- Lower half of a mower's slide-out 18 V battery housing.
- Datum: nose face y 0, running rearward; z up from the underside; x from the midline.
- Socket: rails 3.4 wide at x ±29, tops at z 14.9; side walls at least 36.5 out. A closed lid leaves 145 of length.
- Socket blades: 6.3 x 0.8 at x ±12, z 6, entering 11.2; they float a little.
- Ejector: 17 N on the nose at z 21.
- Latch: acetal, 27 wide, at the rear, sliding 3.4 vertically on lugs 4 wide that reach x ±15.5 at y 113 and rest at z 12; its hook passes the underside at y 99 and holds the 17 N.
- Upper half: meets at z 27, held at (±20, 116) and (±27, 5).
- Inside: two cell holders standing at z 17, out to x ±33.6, each with two grooves for ribs, 2.6 wide, in to x ±26 and up to z 20.6: at y 29.55 and 68.95 on the right, looking toward the nose, at 49.25 and 88.65 on the left; they carry a board 44 x 87 x 1.6, underside z 11, from y 7.
- Loaded pack 0.6 kg; falls of 1 m; a cell fault must not spread fire.
- 30,000 a year.

Lithium cells and falls together call for a tough flame-retardant plastic, so the base is moulded in PC-ABS V0 with 2 mm walls.

Its section is stepped. A foot 52 wide passes between the rails, and shoulders at z 15 ride on them. Inside, the same step forms the floor at z 17 on which the cell holders stand. The board lies in the foot below, between ribs at its two ends.

A slide in the nose forms both blade slots. Each is 7.8 x 1.8 behind a 45° funnel that adds 1.5 all round, so a floating blade is gathered before it meets its contact. A 2.7 mm chamfer under the nose leads the pack in.

The rear has an open notch for the latch, with 0.45 mm of room on each side at the top, between two walls whose slots guide the lugs. No wall parts this notch from the cells: the latch drops in from above with its hook 14 mm nearer the nose than its lugs, and a wall over the hook would bar its way. So only the latch stands in an opening 28 mm wide, under a gap of 3.4 mm that it needs to slide up. Acetal burns, and would let a cell's fire out past the V0 base. The latch's designer is therefore asked to mould it in PBT instead, of a grade that is V0 at the latch's thinnest wall. Its shape stays, and so do the notch and the slots here. The gap stays open too, and a V0 plastic doesn't stop a flame that comes through it: before the pack is made, the latch must have changed, and a test with one cell driven to fail must show that no fire spreads that way. With the acetal latch the V0 base doesn't keep a cell's fire in; with a V0 latch it isn't shown to until that test is passed. The model below draws the base alone, with the notch open. Four bosses take small screws from the upper half. The front two are tied to the nose wall by webs.

The model, in FreeCAD:

```python
"""Pack base, in the mower's coordinates: x from the midline, y forward with the nose face at 46, z up with the underside at 120."""

import math
import FreeCAD as App
import Part
from FreeCAD import Vector

DRAFT = 0.6
PILOT = {2.2: 1.7, 2.9: 2.3, 3.5: 2.8, 4.2: 3.3}  # cored holes for thread-forming screws
BOSS = {2.2: 5, 2.9: 6.4, 3.5: 7.6, 4.2: 8.6}
SHUT_OFF = 3.5  # the lean of a window's edge, along which steel shuts on steel
BOARD_T = 1.6
BAY_BACK_Y = -56
PACK_X, PACK_FOOT_X, PACK_REAR_Y, PACK_FRONT_Y, PACK_WALL = 36, 26, -76, 46, 2
PACK_Z = 120
PACK_SHOULDER_Z = 135
PACK_SEAM_Z = 147
PACK_SCREWS = [(side * x, y) for side in (-1, 1) for x, y in ((20, -70), (27, 40.9))]
PACK_LEAD_IN = (3, 2)  # chamfers under and over its nose
PACK_HEEL = (-90, 155), (-64, PACK_Z)  # y and z of the slope under the rear face
LATCH_X = 13.5
LATCH_SEAT_Z = 134
CELL_PITCH = 19.7
CELL_Y = -52.5
CELL_COLUMNS = [CELL_Y + k * CELL_PITCH for k in range(5)]
VALLEYS = [y + CELL_PITCH / 2 for y in CELL_COLUMNS[:-1]]
LEAD_Z = 139.4
LINKS = [((1, -1)[k % 2], y) for k, y in enumerate(VALLEYS)]  # side, y
LEAD_GROOVE = 2.6
PACK_BOARD_Y = (-48, 39)
PACK_BOARD_Z = 131
CONTACT_X = 12
CONTACT_Z = 126
SLOT_W, SLOT_H, SLOT_LEAD_IN, SLOT_REACH = 8, 2, 1.7, 8  # the pack's slots for the tabs
SIDES = (-1, 1)


def slope(degrees):
    return math.tan(math.radians(degrees))


def across(axis, at):
    """The placement of a sketch square to an axis; its coordinates are (y, z), (x, z) or (x, y)."""
    return {
        "x": App.Placement(Vector(at, 0, 0), App.Rotation(Vector(1, 1, 1), 120)),
        "y": App.Placement(Vector(0, at, 0), App.Rotation(Vector(1, 0, 0), 90)),
        "z": App.Placement(Vector(0, 0, at), App.Rotation()),
    }[axis]


def outline(corners, radius=0, inset=0):
    """A flat polygon with rounded corners, given counterclockwise and drawn inward by the inset."""
    points = [Vector(u, v, 0) for u, v in corners]
    count = len(points)
    # the outward normal of the side that follows each corner
    normals = [(points[(k + 1) % count] - points[k]).normalize().cross(Vector(0, 0, 1)) for k in range(count)]
    stops = []
    for k, point in enumerate(points):
        a, b = normals[k - 1], normals[k]
        outward = (a + b) * (1 / (1 + a.dot(b)))
        if radius:
            centre = point - outward * radius
            r = radius - inset
            stops.append([centre + a * r, centre + (a + b).normalize() * r, centre + b * r])
        else:
            stops.append([point - outward * inset])
    edges = []
    for k in range(count):
        edges.append(Part.LineSegment(stops[k - 1][-1], stops[k][0]).toShape())
        if radius:
            edges.append(Part.Arc(*stops[k]).toShape())
    return Part.Wire(edges)


def mirrored(half):
    """The corners of a symmetric outline, from those of its right half."""
    return [*half, *((-u, v) for u, v in half[::-1] if u)]


def prism(corners, start, end, axis="z", draft=DRAFT, radius=0):
    """The outline at start, drawn along the axis to end and narrowing by the draft."""
    near, far = across(axis, start), across(axis, end)
    foot = outline(corners, radius).transformed(near.toMatrix())
    if not draft:
        return Part.Face(foot).extrude(far.Base - near.Base)
    top = outline(corners, radius, abs(end - start) * slope(draft)).transformed(far.toMatrix())
    return Part.makeLoft([foot, top], True, True)


def block(u0, u1, v0, v1, start, end, axis="z", radius=0, draft=DRAFT):
    return prism([(u0, v0), (u1, v0), (u1, v1), (u0, v1)], start, end, axis, draft, radius)


def post(x, y, d, start, end, draft=DRAFT):
    """Round, d across at start, narrowing toward end; a negative draft widens it."""
    length = abs(end - start)
    return Part.makeCone(d / 2, d / 2 - length * slope(draft), length, Vector(x, y, start), Vector(0, 0, end - start))


def pilot(x, y, screw, start, end):
    """The cored hole for a thread-forming screw that enters at start."""
    return post(x, y, PILOT[screw] + 0.1, start, end)


def both(*solids):
    """The solids and their mirror images on the other side of the mower."""
    return [*solids, *(s.mirror(Vector(0, 0, 0), Vector(1, 0, 0)) for s in solids)]


def pack_prism(inset, start, end):
    """The pack's plan, drawn in by the inset, from start to end."""
    corners = mirrored([(PACK_FOOT_X + 0.5 - inset * 0.45, PACK_REAR_Y + inset), (PACK_X - inset, PACK_REAR_Y + 11 + inset * 0.4), (PACK_X - inset, PACK_FRONT_Y - inset)])
    return prism(corners, start, end, radius=max(3 - inset, 1.5))


def grip_ribs(start, end):
    """The upright ribs at both sides of the pack's rear face."""
    return both(*(block(x - w / 2, x + w / 2, PACK_REAR_Y - 2, PACK_REAR_Y + 1, start, end) for x, w in ((15.7, 1.8), (20.5, 2.4), (24.8, 1.8))))


def nose_chamfer(z, size, up):
    """What is cut from an edge of the pack's nose, at its foot (up is 1) or its top (-1)."""
    return prism([(PACK_FRONT_Y - size - 1, z - up), (PACK_FRONT_Y + 1, z - up), (PACK_FRONT_Y + 1, z + up * (size + 1))], -40, 40, "x", 0)


def legs(side):
    """Where a holder carries the board and fits over the base's ribs: in the valleys that have no lead."""
    return [y for link_side, y in LINKS if link_side != side]


def latch_notch():
    """Open to the cells, so the latch that stands in it has to be of a V0 plastic too."""
    mouth = block(-LATCH_X - 1, LATCH_X + 1, -90, PACK_REAR_Y + 4, PACK_SEAM_Z, PACK_SEAM_Z - 11, draft=SHUT_OFF)
    return block(-LATCH_X - 0.45, LATCH_X + 0.45, -90, BAY_BACK_Y + 10, PACK_SEAM_Z, PACK_Z - 0.3, draft=0.5).fuse(mouth)


def base_room():
    w = PACK_WALL
    foot = block(w - PACK_FOOT_X, PACK_FOOT_X - w, PACK_REAR_Y + w + 0.2, PACK_FRONT_Y - w - 0.2, PACK_SHOULDER_Z + w + 2, PACK_Z + w)
    foot = foot.cut([prism([(-90, 158), (-62.8, PACK_Z + w), (-62.8, 100), (-90, 100)], -40, 40, "x", 0), nose_chamfer(PACK_Z, PACK_LEAD_IN[0] + w * math.sqrt(2), 1)])
    foot = foot.makeFillet(w / 2, [e for e in foot.Edges if e.CenterOfMass.z < PACK_SHOULDER_Z])
    room = pack_prism(w, PACK_SEAM_Z, PACK_SHOULDER_Z + w)
    room = room.makeFillet(w / 2, [e for e in room.Edges if e.CenterOfMass.z < PACK_SHOULDER_Z + w + 0.01])
    room = room.fuse(foot)
    cheek = block(LATCH_X - 1, LATCH_X + 2.3, -80, -62.5, PACK_Z, PACK_SEAM_Z, draft=0.5).cut(block(0, 20, -69.3, -64.7, PACK_SEAM_Z, LATCH_SEAT_Z - 2))
    # ribs that locate the cell holders and the board
    ribs = [block(*sorted((side * 26.5, side * PACK_X)), y - LEAD_GROOVE / 2 + 0.2, y + LEAD_GROOVE / 2 - 0.2, PACK_SHOULDER_Z, LEAD_Z + 0.6) for side in SIDES for y in legs(side)]
    rear, front, top = PACK_BOARD_Y[0] - 0.1, PACK_BOARD_Y[1] + 0.1, PACK_BOARD_Z + BOARD_T
    ribs += [*both(block(19.6, 21.4, rear - 6, rear, PACK_Z, top)), block(-0.9, 0.9, front, PACK_FRONT_Y, PACK_Z, top)]
    ribs += [block(x - 1.6, x + 1.6, y + 1.5, PACK_FRONT_Y, PACK_SHOULDER_Z, PACK_SEAM_Z) for x, y in PACK_SCREWS if y > 0]  # webs from the front bosses to the wall
    room = room.cut([*both(cheek), *ribs, *(post(x, y, BOSS[2.2], PACK_SEAM_Z, PACK_Z, draft=-DRAFT) for x, y in PACK_SCREWS)])
    return room.fuse([latch_notch(), *(pilot(x, y, 2.2, PACK_SEAM_Z, PACK_SHOULDER_Z + 2.5) for x, y in PACK_SCREWS)])


def contact_slots():
    """Each has a lead-in of 45 degrees, which gathers the tab that floats in the socket.."""
    front = PACK_FRONT_Y + SLOT_REACH
    throat = (0, front, PACK_FRONT_Y - PACK_WALL - 1, DRAFT)
    funnel = (SLOT_LEAD_IN, PACK_FRONT_Y, PACK_FRONT_Y - PACK_WALL, 45)
    mouth = (SLOT_LEAD_IN + SLOT_REACH * slope(DRAFT), front, PACK_FRONT_Y, DRAFT)
    return [block(side * CONTACT_X - SLOT_W / 2 - grow, side * CONTACT_X + SLOT_W / 2 + grow, CONTACT_Z - SLOT_H / 2 - grow, CONTACT_Z + SLOT_H / 2 + grow, start, end, "y", draft=draft)
            for side in SIDES for grow, start, end, draft in (throat, funnel, mouth)]


def shoulder_cove():
    """The round corner between the foot and the right shoulder."""
    x, z, lean = PACK_FOOT_X - slope(DRAFT), PACK_SHOULDER_Z, 2 * slope(DRAFT)
    cove = prism([(x, z), (x + 2, z), (x + 2, z + 1), (x - 1, z + 1), (x - 1, z - 2), (x - lean, z - 2)], PACK_REAR_Y + 11, PACK_FRONT_Y - 2, "y", 0)
    return cove.makeFillet(PACK_WALL / 2, [e for e in cove.Edges if abs(e.CenterOfMass.x - x) < 0.001 and abs(e.CenterOfMass.z - z) < 0.001])


def base_outside():
    base = pack_prism(0, PACK_SEAM_Z, PACK_SHOULDER_Z)
    base = base.fuse(block(-PACK_FOOT_X, PACK_FOOT_X, PACK_REAR_Y + 0.2, PACK_FRONT_Y - 0.2, PACK_SHOULDER_Z + 1, PACK_Z, radius=1.5))
    base = base.fuse(grip_ribs(PACK_SEAM_Z, PACK_SHOULDER_Z))
    base = base.fuse(both(shoulder_cove())).removeSplitter()
    return base.cut([prism([*PACK_HEEL, *((y, 100) for y, _ in PACK_HEEL[::-1])], -40, 40, "x", 0), nose_chamfer(PACK_Z, PACK_LEAD_IN[0], 1), *contact_slots()])


result = base_outside().cut(base_room()).removeSplitter()
Part.show(result)
```
